The rim of a rotating wafer plate loses more heat than its middle. Design the separate heater that makes this up: 20 kW from a 50 V supply.

Datum: the plate's axis, and the level of the ceramic posts that carry the heater. There are four, 16 across, at radius 260 and ±45, ±135°. The main heater beside it ends at radius 237, and an earthed shield stands at 283. The plate's underside is 20 above the datum.

Two electrodes with heads 25 across stand at x = −252, y = ±50. Each connection is an M8 screw from above with a washer 24 across.

It may reach 1,400 °C in hydrogen with traces of ammonia. Both neighbours need at least 5 mm of gap, cold. 60 a year.

50 V and 20 kW mean 400 A and 0.125 ohm. Graphite bears 1,400 °C and has about the right resistance, so a single open ring will do. It is milled from plate and coated with SiC against the ammonia, with the contact faces left bare.

The ring runs from radius 243 to 277, 6 clear of each neighbour. From terminal to terminal the long way round is 1,530 mm. At 11 µΩm and a section of 34 × 4, that gives 0.124 ohm. At 8 thick it would halve, and draw 800 A.

A slit of 6 between the terminals forces the current round. The two short ends beside it carry none and stay cooler. I accept that, because the plate turns above them and evens it out.

Two 8.4 holes take the screws, and the 34 mm width gives the 24 mm washers a full seat.

CAD program (build123d, mm):

```python
"""Edge heater."""

from itertools import accumulate
from math import cos, radians, sin
from build123d import *

PLATE_R = 280
HOT_HOLE = 8.4
HEATER_EYE = 63
TRACK_WIDTHS = (21, 23, 24, 25, 26, 25)
SLOT_W = 6
EDGE_W = 34
EDGE_T = 4
ZONES_X = (218, -252)
TERMINAL_Y = 50
EAR_X = 25
EAR_Y = 140
HOSE_X = 28
*TRACKS_IN, EDGE_IN = accumulate((w + SLOT_W for w in TRACK_WIDTHS), initial=HEATER_EYE)


def polar(r, angle):
    return r * cos(radians(angle)), r * sin(radians(angle))


def circle(r, n, start=0):
    return [polar(r, start + 360 * k / n) for k in range(n)]


POLES, HOSES, EARS = [(0, TERMINAL_Y), (0, -TERMINAL_Y)], circle(HOSE_X, 2), [(x, y) for x in (EAR_X, -EAR_X) for y in (EAR_Y, -EAR_Y)]
TERMINALS_AT, HOSES_AT, EARS_AT = ([(zone + x, y) for zone in ZONES_X for x, y in places] for places in (POLES, HOSES, EARS))

with BuildPart() as heater:
    with BuildSketch():
        Circle(EDGE_IN + EDGE_W)
        Circle(EDGE_IN, mode=Mode.SUBTRACT)
        Rectangle(PLATE_R, SLOT_W, align=(Align.MAX, Align.CENTER), mode=Mode.SUBTRACT)
        with Locations(*TERMINALS_AT[2:]):
            Circle(HOT_HOLE / 2, mode=Mode.SUBTRACT)
    extrude(amount=EDGE_T)

result = heater.part
```
